Two parallel rods guide the sprung front bumper of a cleaning robot. Each slides in a plastic block. Distances run forward from the block's rear face, with the bumper at rest.

- Block: 48 long; its slot is 12.2 high and up to 18 wide.
- Travel 30 mm rearward, then a firm stop on the block. Peak push 600 N, possibly all on one rod.
- Coil spring round the rod, outer ø21, inner ø17.8, between the block's front face and a seat at 98 mm.
- Bumper carrier: 2 mm steel sheet with a ø13 hole, to be joined permanently. At the hole its faces lie at 107 and 109 mm, 13° off square to the rod.
- A 4 mm switch plate with a 6.6 mm hole is screwed on at the rear end and must be removable.
- Dry, dusty; 40 a year.

All the functions lie on one axis, so a single turned piece can guide, stop and seat the spring. It is S235 because its nose is welded into the carrier.

From the rear, 78 mm are 12 in diameter: 48 for the block and 30 for the travel. There the rod steps up to 16. That step can't enter a slot 12.2 high, so it is the stop. It bears on about 29 mm² above and below the slot, and 600 N make 21 MPa, which the plastic can take. The 16 mm length also fits inside the spring and keeps it central.

A collar, 22 in diameter and 4 thick, seats the spring at 98 mm. The nose is 12 again and ends at 111, some 2 mm proud of the inclined sheet, to give the weld an edge. An M6 thread, 16 deep, in the rear end takes the switch plate's screw.

CAD program (build123d, mm):

```python
"""Guide rod."""

from build123d import *

PITCH = {3: 0.5, 4: 0.7, 5: 0.8, 6: 1, 8: 1.25, 10: 1.5}
LEAD_IN = 0.5
PIN_D = 12
BUMPER_TRAVEL = 30
GUIDE_BLOCK_Y = -204
GUIDE_BLOCK = (52, 48, 44)
ROD_NOSE_Y = -315
ROD_SEAT_Y = -302
ROD_COLLAR = 22
ROD_COLLAR_T = 4
ROD_STOP_D = 16
ROD_TAP = 16


def holes(points, d, on=Location(), depth=None):
    """Round holes in the piece that is being built, square to the frame 'on'."""
    with Locations(*[on * Pos(*p) for p in points]):
        Hole(d / 2, depth)


def blind_threads(points, d, depth, on=Location()):
    """Blind tapped holes, drilled three pitches deeper than the thread."""
    holes(points, d, on, depth)
    holes(points, d - PITCH[d], on, depth + 3 * PITCH[d])


def outline(points, radius=0):
    with BuildSketch() as sketch:
        Polygon(*points, align=None)
        if radius:
            fillet(sketch.vertices(), radius)
    return Face(sketch.face().outer_wire()) if sketch.face().normal_at().Z > 0 else -sketch.face()


def lathe(profile):
    """Revolves a half section (radius, z) into the piece that is being built."""
    revolve(Plane.XZ * outline(profile), Axis.Z)


def guide_rod_profile():
    """From the tail, where the switch plate is screwed on, to the nose that is welded into the carrier."""
    seat, nose = GUIDE_BLOCK_Y - ROD_SEAT_Y, GUIDE_BLOCK_Y - ROD_NOSE_Y
    stop, r = GUIDE_BLOCK[1] + BUMPER_TRAVEL, PIN_D / 2
    return [(r - LEAD_IN, 0), (r, LEAD_IN), (r, stop), (ROD_STOP_D / 2, stop), (ROD_STOP_D / 2, seat), (ROD_COLLAR / 2, seat), (ROD_COLLAR / 2, seat + ROD_COLLAR_T), (r, seat + ROD_COLLAR_T), (r, nose - LEAD_IN), (r - LEAD_IN, nose)]


profile = guide_rod_profile()
with BuildPart() as rod:
    lathe([(0, 0), *profile, (0, profile[-1][1])])
    blind_threads([(0, 0)], 6, ROD_TAP)

result = rod.part
```
